A pull of 60 N on a hand tool's mains cord must not reach the solder joints just inside the housing. The cord's sheath, 7 mm in diameter, lies at the housing's seam in a half-round saddle of 3.15 mm radius, and on each side, 8 mm from the cord's axis and level with it, stands a post 6.2 mm in diameter, bored for a 2.9 mm tapping screw with a 5.5 mm head. What is wanted is the part that presses the sheath into the saddle, in the half-round space of 13 mm radius that the other housing half leaves above the seam, beside mains wires and in some dust, for 5,000 tools a year.

The saddle holds half of the sheath, so the clamp is an arch over the other half with a flat foot on each post. Its bore is 6.3 mm, like the saddle's. When the feet meet the posts, the 7 mm sheath is squeezed by 0.7 mm, a tenth, however hard the screws are tightened. Whether that grip holds 60 N is to be tested.

Feet and arch are both 2.4 mm thick, so the moulding cools evenly. It is injection moulded in flame-retardant glass-filled nylon, which insulates beside the mains wires. The ends have 1 degree of draft.

The strap is 6.2 mm wide, like the posts, and 22.2 mm long, which fits the space above. Two 3.3 mm holes pass the screws. If each takes half the pull, the hole's wall sees 30 N / (2.9 × 2.4 mm²) = 4.3 MPa. The arch's outside clears the screw heads by 0.25 mm.

The part in CadQuery (millimetres):

```python
"""Cord clamp."""

import cadquery as cq

TAIL_R = 15.5
SCREW_D = 2.9
BOSS_D = 6.2
CLAMP_Y = 8
CLAMP_T = 2.4
CLAMP_BORE = 6.3

profile = (
    cq.Workplane("YZ")
    .rect(2 * TAIL_R, 2 * CLAMP_T)
    .extrude(BOSS_D, both=True)
    .union(cq.Workplane("YZ").circle(CLAMP_BORE / 2 + CLAMP_T).extrude(BOSS_D, both=True))
    .cut(cq.Workplane("YZ").circle(CLAMP_BORE / 2).extrude(BOSS_D, both=True))
)

screw_holes = (
    cq.Workplane("XY")
    .pushPoints([(0, -CLAMP_Y), (0, CLAMP_Y)])
    .circle(SCREW_D / 2 + 0.2)
    .extrude(CLAMP_BORE)
)

clamp = (
    cq.Workplane("XY")
    .slot2D(2 * CLAMP_Y + BOSS_D, BOSS_D, 90)
    .extrude(CLAMP_BORE, taper=1)
    .intersect(profile)
    .cut(screw_holes)
)

result = clamp
```
